- A friction brake in an engine starter: it holds a rising cog back from turning, then slips once the cog is driven.
- It sits on a fixed post. Datum is the post's shoulder, 11 mm across; above it the post is 8 mm, up to a fixed washer at 7.1 mm.
- A coil spring, 11.2 mm inside and 13 mm outside, presses it down with 17 N.
- From below, a light spring 16.2 mm across pushes up with 1 N at most.
- The cog's bore round it is at least 21.3 mm across. Four keys, 90° apart and 3.2 mm wide at most, reach in to 8.4 mm radius and slide past by 5 mm.
- The cog needs at least 40° of free turn before it is held.
- A pulley collar, 13.8 mm across, ends 0.3 mm below the datum. This part must limit its rise to 0.5 mm.
- Greased; 100,000 a year.

It slips against aluminium and steel on every pull, so it is moulded in acetal, which slides well with little grease. Two plain mould halves are enough.

The disc is 16.6 mm across and 1.5 mm thick. It passes inside the keys, covers the pulley's collar and gives the lower spring a seat. Four tabs, 3.4 mm wide, reach out to 10.2 mm radius. They overlap the keys but stay clear of the cog's bore, and leave 50° of free turn.

A hub 10.6 mm across centres the 11.2 mm spring. The whole part is 6.9 mm tall, so the hub stops 0.2 mm under the fixed washer. With the 0.3 mm gap below, the pulley can rise 0.5 mm and then meets something solid, not just the spring.

The bore is 8.2 mm on the 8 mm post, with a 0.3 mm chamfer to lead it on. At a friction of 0.12, shoulder and spring hold it with 17 × 0.12 × 11 = 22 N·mm.

The part in FreeCAD (millimetres):

```python
"""Drag washer. Pressed on the post's shoulder by the cog spring, it holds the cog back by its tabs while the pulley lifts it.
It overlaps the pulley's collar, and its hub stops under the retaining washer, which limits the pulley's end float."""

import math

import FreeCAD as App
import Part
from FreeCAD import Vector

ROOT_R = 0.5
STEM_D = 8
SHOULDER_Z = 19.2
POST_Z = 26.3
KEYS = 4
DRAG_R, DRAG_T, DRAG_HUB_D, DRAG_PLAY = 8.3, 1.5, 10.6, 0.2
TAB_R = 10.2
TAB_W = 3.4

Z_AXIS = Vector(0, 0, 1)


def bar_outline(inset, z):
    """Rounded outline of two opposite tabs, drawn in by inset."""
    x, y = TAB_R - ROOT_R, TAB_W / 2 - ROOT_R
    centres = [(x, y), (-x, y), (-x, -y), (x, -y)]
    arcs = [
        Part.makeCircle(ROOT_R - inset, Vector(cx, cy, z), Z_AXIS, 90 * i, 90 * i + 90)
        for i, (cx, cy) in enumerate(centres)
    ]
    edges = []
    for i, arc in enumerate(arcs):
        following = arcs[(i + 1) % len(arcs)]
        edges += [arc, Part.makeLine(arc.Vertexes[-1].Point, following.Vertexes[0].Point)]
    return Part.Wire(edges)


def rings_at(shape, z):
    """Full circular edges at height z."""
    return [
        e for e in shape.Edges
        if e.isClosed() and abs(e.BoundBox.Center.z - z) < 1e-3 and e.BoundBox.ZLength < 1e-2
    ]


inset = DRAG_T * math.tan(math.radians(1))
bar = Part.makeLoft([bar_outline(0, 0), bar_outline(inset, DRAG_T)], True, True)
bars = [bar.rotated(Vector(0, 0, 0), Z_AXIS, i * 360 / KEYS) for i in range(KEYS // 2)]
outline = Part.makeCone(DRAG_R, DRAG_R - inset, DRAG_T).multiFuse(bars).removeSplitter()

hub_h = POST_Z - SHOULDER_Z - DRAG_PLAY
hub = Part.makeCone(
    DRAG_HUB_D / 2, DRAG_HUB_D / 2 - hub_h * math.tan(math.radians(0.6)), hub_h
)

washer = outline.fuse(hub).removeSplitter()
washer = washer.makeFillet(0.3, rings_at(washer, DRAG_T))
washer = washer.cut(
    Part.makeCylinder((STEM_D + DRAG_PLAY) / 2, hub_h + 2, Vector(0, 0, -1))
)
washer = washer.makeChamfer(0.3, rings_at(washer, 0))

result = washer
Part.show(result)
```
